A desk globe weighs 0.66 kg without this part, with its centre of gravity 117 mm above the desk and 11 mm off the foot's axis, and it stands on a circle of 66 mm radius. This part must keep it from tipping under a 3 N push from any side, 170.5 mm above the desk, without taking the whole over 1.1 kg. It sits hidden in the foot, under a thin metal cover whose flat underside is 18.9 mm above the desk and 59 mm in radius, and which it has to back; an M6 screw on the axis clamps it there with 2,500 N, and the support below is made to suit its thickness. Make 40,000 a year for dry rooms.

Without ballast the globe tips at 6.5 N × 55 mm / 170.5 mm ≈ 2.1 N, so it needs mass, placed centrally and low. Steel gives the most mass for the height at a low price.

I make a flat disc of S235, 116 mm across and 4 mm thick. It weighs π × 58² × 4 × 0.00785 ≈ 330 g, which raises the tipping push to about 3.3 N and the total to 0.99 kg. A 3 mm disc would only just reach 3 N, and a 5 mm one would come close to the mass limit.

The 58 mm radius fills the cover's flat underside to within about 1 mm, so the thin sheet is backed almost to its bend. Blanking and piercing take one stroke, because there is one thickness and the 6.6 mm screw hole is wider than the plate is thick. Tumbling takes off the burr, and zinc plating is enough for a part nobody sees.

The model, in CadQuery:

```python
"""Weight. A flat disc that backs the thin cover's top."""

import cadquery as cq

M6_CLEAR = 6.6
WEIGHT_T, WEIGHT_R = 4, 58

weight = (
    cq.Workplane("XY")
    .circle(WEIGHT_R)
    .circle(M6_CLEAR / 2)
    .extrude(WEIGHT_T)
)

result = weight
```
